Each track motor sits in one assembly and the shaft it drives sits in another, so their axes may miss each other by a few tenths of a millimetre. Link the two.

Both are 8 mm stainless shafts, and each ends in a flat tang 3.5 mm thick and 5 mm long. Their ends face each other 3.4 mm apart. The link runs between the motor's seal housing and a wall 14.3 mm further on. Only the last 3.4 mm before that wall are an 18.5 mm bore; the rest is open above. Torque is 1.4 N m, 1.8 at worst, both ways, at 90 rpm, under water with some fine grit.

For service the motor assembly is lifted out sideways to the axis, with the motor's tang upright. The link may stay behind on the other shaft. 60,000 a year.

Small offset, slow speed and a sideways exit all suit an Oldham disc: two crossed slots, one for each tang. With the motor's slot upright the tang slides straight out, and the disc stays on the other shaft.

The disc is 16 mm across, which leaves 1.25 mm all round in the bore for the offset. It is 12 mm long, with slots 5 mm deep and a 2 mm web between them. Each tang stands 0.7 mm off its slot's floor, so the shafts never push on each other, and 4.3 mm of it is engaged.

At 1.8 N m the edge of the 7.2 mm wide tang presses with 6 x 1,800 / (4.3 x 7.2²) = 48 MPa. That is a lot for a plastic that slides under water, but bronze takes it.

Slots are 3.62 mm wide at the mouth, 0.12 mm more than the tang. The disc is pressed from bronze powder, with a separate blade punch from below for one slot. The other slot can't be pressed as well: loose powder stands about twice as high as the pressed part and hardly flows sideways, so some 14 mm of it over the lower blade would have to shrink to the 2 mm web where the slots cross. That slot is milled after sintering, with straight sides 3.62 mm apart in place of the model's slight draft.

The model, in build123d:

```python
"""Coupling disc. The motor's tang lies in the slot at z = 0. With that slot upright, the motor unit lifts out and the drive trains stay."""

from build123d import *

DRAFT = 1  # degrees, on walls
COUPLING_D = 16
COUPLING_L = 12
TANG_T = 3.5
TANG_L = 5
COUPLING_SLOT = TANG_T + 0.12
SLOT_DRAFT = 0.25
UP = (Align.CENTER, Align.CENTER, Align.MIN)
CUT = Mode.SUBTRACT


def blocks(boxes, root, tip, corner=0.0, mode=Mode.ADD, draft=DRAFT):
    """Pads, ribs or pockets along z. Each box (x0, x1, y0, y1) is their size at the root; they narrow toward the tip."""
    way = 1 if tip > root else -1
    with BuildSketch(Plane((0, 0, root), (1, 0, 0), (0, 0, way))) as plan:
        for x0, x1, y0, y1 in boxes:
            with Locations(((x0 + x1) / 2, way * (y0 + y1) / 2)):
                if corner:
                    RectangleRounded(abs(x1 - x0), abs(y1 - y0), corner)
                else:
                    Rectangle(abs(x1 - x0), abs(y1 - y0))
    extrude(plan.sketch, abs(tip - root), dir=(0, 0, way), taper=draft, mode=mode)


def about(spots, width, length):
    return [(x - width / 2, x + width / 2, y - length / 2, y + length / 2) for x, y in spots]


with BuildPart() as disc:
    Cylinder(COUPLING_D / 2, COUPLING_L, align=UP)
    blocks(about([(0, 0)], 2 * COUPLING_D, COUPLING_SLOT), 0, TANG_L, mode=CUT, draft=SLOT_DRAFT)
    blocks(about([(0, 0)], COUPLING_SLOT, 2 * COUPLING_D), COUPLING_L, COUPLING_L - TANG_L, mode=CUT, draft=SLOT_DRAFT)

result = disc.part
```
